- Keeps spills in a centrifuge's bowl away from the electronics around it, by closing the joint between bowl and housing.
- Below it is the bowl's steel rim: flat from 208 to 211 mm across, and curving down into a 204 mm bore.
- Above it is the plastic housing, lowered from above. A rib under the housing, 206 to 209.2 mm across, stops 4 mm above the rim.
- Inside it is the housing's round collar, 203 mm across at the rim's level and 0.4 mm more higher up.
- Outward there is room up to 214 mm across.
- The gap of 4 mm varies with the moulded housing and the spun bowl. Five 2.9 mm screws in plastic pull the housing down, so the seal must yield easily.
- It meets water, 70% ethanol and sample spills at 2 to 40 °C rooms.
- 2,000 a year.

The seal must fill an uneven gap under a light pull, which asks for foam: solid rubber squeezed this far would load the small screws much harder. I use closed-cell EPDM foam, blown in a compression mould that gives it a closed skin. It doesn't soak up spills, and it stands water and ethanol.

The ring is 6 mm high when free. The rib squeezes it to 4 mm, by a third. If the gap comes out 1 mm too wide, 1 mm of squeeze is left.

Its 203 mm bore is the size of the housing's collar, which centres the ring and keeps it from tipping inward. Outside it is 211 mm across, level with the edge of the bowl's rim, so the rib's whole width presses on foam. The section is a plain rectangle, 4 mm wide, because the rib already concentrates the pressure.

The model, in CadQuery:

```python
"""Bowl seal. Closed-cell EPDM foam between the bowl's flange and the housing."""

import cadquery as cq

BOWL_RIM_R = 105.5
SEAL_R = 101.5
SEAL_H = 6

result = cq.Workplane("XY").circle(BOWL_RIM_R).circle(SEAL_R).extrude(SEAL_H)
```
